- Carries the electronics in a drone's open bay, above the keel tube.
- Datum: middle plane (x) and distance s along the keel, in mm. The bay is 70 wide; a saddle ends at s 83 and the bay at s 310.
- Supports below: two upright plates, 3 thick, at s 104 and 255, each with two tabs 10 wide at x ±22.
- Power board, 60 × 96: four M3 posts on 50 × 88, centred on s 134. Its underside gets warm.
- Autopilot stand: four M3 posts on 54 × 84, centred on s 230.
- Two radios lie flat between the stand's posts, from s 195 to 249. Their antenna cables go down at s 187, x ±15.
- Load: 9 N in all, at three times the equipment's weight.
- Ten a year.

Everything that this tray holds stands on posts or lies flat, so it is a flat plate, laser-cut from 3 mm birch plywood. It is 70 mm wide to bond along both walls, and 198 mm long, from s 85 to 283, which takes in the outermost posts.

Four slots of 10.2 × 3.2 mm drop over the tabs and place it. Eight 3.4 mm holes take the posts.

A window of 30 × 56 mm under the power board lets air reach its warm side. A second one, 36 × 10 mm, passes both antenna cables just ahead of the radios.

The weakest section is at s 188, where the second window and two post holes leave 27 mm of wood. With all 9 N in the middle of the 151 mm between supports, the moment is 340 N mm, and the stress 340 / 41 = 8 MPa. Birch plywood carries several times that along its face grain, even without help from the walls, but a three-layer sheet bears only about 10 MPa across it. So the tray is cut with the face grain along its 198 mm.

CAD program (build123d, mm):

```python
"""Rear tray."""

from build123d import *

SIDES = (-1, 1)  # left, right
PLAY = 0.2
M3_CLEAR = 3.4
PLY = 3
BAY_HALF = 35
REAR_TRAY = (85, 283)
FORMERS_S = (104, 255)
TAB_X = 22
TAB = 10
ANTENNA_S = 187
ANTENNA_X = 15
BOARD_S = 134
BOARD_HOLES = (50, 88)
PILOT_S = 230
STAND_LEGS = (54, 84)
CUT = Mode.SUBTRACT


def grid(size, y=0, x=0):
    return [(x + i * size[0] / 2, y + j * size[1] / 2) for j in SIDES for i in SIDES]


def window(x0, x1, y0, y1, radius, grow=0):
    with BuildSketch() as opening:
        with Locations(((x0 + x1) / 2, (y0 + y1) / 2)):
            RectangleRounded(x1 - x0 + 2 * grow, y1 - y0 + 2 * grow, radius + grow)
    return opening.sketch


def tray(ends, formers, holes, windows):
    """From its front edge, with slots for the formers' tabs."""
    with BuildPart() as plate:
        with BuildSketch():
            Rectangle(2 * BAY_HALF, ends[1] - ends[0], align=(Align.CENTER, Align.MIN))
            with Locations(*[(side * TAB_X, s - ends[0]) for s in formers for side in SIDES]):
                Rectangle(TAB + PLAY, PLY + PLAY, mode=CUT)
            for x, s in holes:
                with Locations((x, s - ends[0])):
                    Circle(M3_CLEAR / 2, mode=CUT)
            with Locations((0, -ends[0])):
                for opening in windows:
                    add(window(*opening), mode=CUT)
        extrude(amount=PLY)
    return plate.part


air, antennas = (-15, 15, BOARD_S - 20, BOARD_S + 36, 12), (-ANTENNA_X - 3, ANTENNA_X + 3, ANTENNA_S - 4, ANTENNA_S + 6, 3)

result = tray(REAR_TRAY, FORMERS_S, grid(BOARD_HOLES, BOARD_S) + grid(STAND_LEGS, PILOT_S), [air, antennas])
```
